An inverted microscope needs an arm to hold its 14 N lamp over a fixed stage. The upright lamp tube, 68.9 mm across, slides 65 mm in the arm's upper end, guided from 189 to 253 mm above the stage top; an M5 thumb screw locks it, and users push it up with 36 N. At 236 mm up, 122° either way from the rear, an M4 screw in the tube's groove keeps it from turning and an M3 screw with a nylon tip bears on it. Should the thumb screw be loose, a 10 mm round pad on a 64 N spring holds the tube from behind, 207 mm up, and needs 14.5 mm of depth. The arm stands on the stage's 4 mm plate, 136.5 mm behind the lamp axis, on three M5 screws and two 3 mm pins at 15 mm radius, where no spilled medium may pass. Culture plates reach 86 mm behind the axis and need 70 mm of height. A 3.4 mm cable rises through the foot's centre, slides inside and leaves behind the collar, 249 mm up, through a 6 mm bush. Surfaces are wiped with 70% ethanol; 3,000 a year.

The cable has to run inside a curved arm, and a curved hollow that narrows at the foot lets no die slide out. So this is A356 from a gravity die with a sand core, machined at the collar, foot and holes.

The section is a 45 mm round with 4.5 mm walls, bent to 303.5 mm radius. Its inner side lies 114 mm behind the axis at the stage and 106 mm at 70 mm up, clear of the plates. Pushing the lamp up drags on the arm with 36 - 14 = 22 N. That gives 22 N x 135 mm / 5,280 mm³ = 0.6 MPa, so strength doesn't decide the section.

In the foot the hollow narrows to 16 mm, which leaves 4.5 mm of metal beside the M5 holes. A groove 1.15 mm deep round them squeezes a 1.5 mm O-ring against spills.

The collar is 64 mm long and bored to 69 mm, 0.1 mm over the tube. A boss gives the thumb screw 6 mm of thread where the wall has 3.5 mm. A closed pocket behind the tube takes pad and spring.

The model, in CadQuery:

```python
"""Arm. The lamp axis is z, +x points to the rear, and the stage top lies at z = 200."""

import math
import cadquery as cq


def sin(angle):
    return math.sin(math.radians(angle))


def cos(angle):
    return math.cos(math.radians(angle))


def polar(radius, angle):
    return radius * cos(angle), radius * sin(angle)


UP = (0, 0, 1)
LOW = (True, True, False)
COARSE = {2: 0.4, 3: 0.5, 4: 0.7, 5: 0.8, 6: 1}  # ISO pitches
TIGHT = 0.02  # holes for dowel pins are reamed so much under size


def hole(at, along, d, depth, tap=0):
    """A drilled hole: depth at full size, the length that is tapped."""
    r = d / 2
    core = r - COARSE[d] / 2 if tap else r
    threaded = [(r, tap), (core, tap)] if tap else []
    profile = [(0, -1), (r, -1), *threaded, (core, depth), (0, depth + 0.6 * core)]
    drill = cq.Workplane("XZ").polyline(profile).close().revolve(360, (0, 0, 0), (0, 1, 0))
    return drill.val().moved(cq.Location(cq.Plane(at, normal=along)))


def radial(radius, angle, z, *sizes, **more):
    """A hole from that radius toward the axis."""
    return hole((*polar(radius, angle), z), (*polar(-1, angle), 0), *sizes, **more)


STAGE_TOP = 200
BOW_CENTRE, BOW_R, BOW_D, BOW_WALL = (-167, 205), 303.5, 45, 4.5
FOOT_X = BOW_CENTRE[0] + BOW_R
FOOT_SCREWS = [(FOOT_X + x, y) for x, y in (polar(15, a) for a in (60, 180, 300))]
FOOT_PINS = [(FOOT_X + x, y) for x, y in (polar(15, a) for a in (120, 240))]
SEAL_R = 19.75
SEAL_GROOVE = (2, 1.15)
COLLAR_D, COLLAR_BORE, COLLAR = 76, 69, (389, 453)
CLAMP_ANGLE, CLAMP_Z, CLAMP_BOSS = -45, 417, 2.5
GLIDE_ANGLE, GLIDE_Z = 122, 436
BRAKE_Z = 407
PAD_D = 10
PAD_L = 6
BRAKE_SPRING = dict(wire=1.2, outer=10, active_coils=3, free_length=14.7, fitted_length=8.5)  # 64 N
ARM_BUSH = cq.Plane(
    (BOW_CENTRE[0] + (BOW_R + BOW_D / 2) * cos(48.5), 0, BOW_CENTRE[1] + (BOW_R + BOW_D / 2) * sin(48.5)),
    (0, 1, 0),
    (cos(70), 0, sin(70)),
)
LAMP_D = 68.9
LAMP_L = 129


def across_bow(angle):
    x, z = polar(BOW_R, angle)
    return cq.Workplane(
        cq.Plane((BOW_CENTRE[0] + x, 0, BOW_CENTRE[1] + z), (cos(angle), 0, sin(angle)), (-sin(angle), 0, cos(angle)))
    )


def bow(diameter, start, end):
    """A length of the arm's arc, between two angles above the horizontal."""
    return across_bow(start).circle(diameter / 2).revolve(end - start, (-BOW_R, 0, 0), (-BOW_R, -1, 0))


BRAKE = cq.Workplane("YZ", origin=(LAMP_D / 2 - 4, 0, BRAKE_Z))
BRAKE_DEPTH = PAD_L + BRAKE_SPRING["fitted_length"]


def arm_body():
    """The arm and its collar, solid."""
    collar = cq.Workplane(origin=(0, 0, COLLAR[0])).circle(COLLAR_D / 2).extrude(COLLAR[1] - COLLAR[0])
    boss_end = COLLAR_D / 2 + CLAMP_BOSS
    boss = (
        cq.Workplane(origin=(0, 0, CLAMP_Z))
        .polyline([(33, 0), (33, 13.5), (boss_end, 4.5), (boss_end, 0)])
        .close()
        .revolve(360, (0, 0, 0), (1, 0, 0))
        .rotate((0, 0, 0), (0, 0, 1), CLAMP_ANGLE)
    )
    limits = cq.Workplane(origin=(0, 0, STAGE_TOP)).box(2 * BOW_R, 80, COLLAR[1] - STAGE_TOP, centered=LOW)
    return collar.union(bow(BOW_D, -3, 52)).union(boss).intersect(limits)


def arm_room():
    """The cable's way down the arm, past the brake's boss to a funnel in the foot."""
    funnel = cq.Solid.makeLoft(
        [
            cq.Workplane(origin=(FOOT_X, 0, STAGE_TOP + 17)).circle(8).val(),
            across_bow(6).circle(BOW_D / 2 - BOW_WALL).val(),
        ]
    )
    outlet = cq.Workplane(origin=(FOOT_X, 0, STAGE_TOP - 20)).circle(8).extrude(37)
    above = cq.Workplane(origin=(0, 0, COLLAR[1] - BOW_WALL)).box(2 * BOW_R, 80, 50, centered=LOW)
    return (
        cq.Workplane(obj=funnel)
        .union(bow(BOW_D - 2 * BOW_WALL, 6, 52))
        .union(outlet)
        .cut(above)
        .cut(BRAKE.circle(PAD_D / 2 + 4).extrude(BRAKE_DEPTH + 8))
    )


def brake_pocket():
    return BRAKE.circle((PAD_D + 0.8) / 2).extrude(BRAKE_DEPTH + 4)


ARM_HOLES = {
    "foot": [hole((x, y, STAGE_TOP), UP, 5, 15, tap=12) for x, y in FOOT_SCREWS]
    + [hole((x, y, STAGE_TOP), UP, 3 - TIGHT, 8) for x, y in FOOT_PINS],
    "collar": [
        radial(COLLAR_D / 2 + CLAMP_BOSS, CLAMP_ANGLE, CLAMP_Z, 5, 10, tap=8.5),
        hole(ARM_BUSH.toWorldCoords((0, 0, 0.5)), ARM_BUSH.zDir * -1, 6, 8),
    ]
    + [radial(COLLAR_D / 2, a, GLIDE_Z, d, 7, tap=5.5) for a, d in ((-GLIDE_ANGLE, 3), (GLIDE_ANGLE, 4))],
}

seal_groove = (
    cq.Workplane(origin=(FOOT_X, 0, STAGE_TOP))
    .circle(SEAL_R + SEAL_GROOVE[0] / 2)
    .circle(SEAL_R - SEAL_GROOVE[0] / 2)
    .extrude(SEAL_GROOVE[1])
)
collar_bore = cq.Workplane(origin=(0, 0, COLLAR[0] - 1)).circle(COLLAR_BORE / 2).extrude(LAMP_L)

arm = arm_body().cut(arm_room()).cut(brake_pocket()).cut(seal_groove).cut(collar_bore)
for drill in ARM_HOLES["foot"] + ARM_HOLES["collar"]:
    arm = arm.cut(cq.Workplane(obj=drill))

result = arm
```
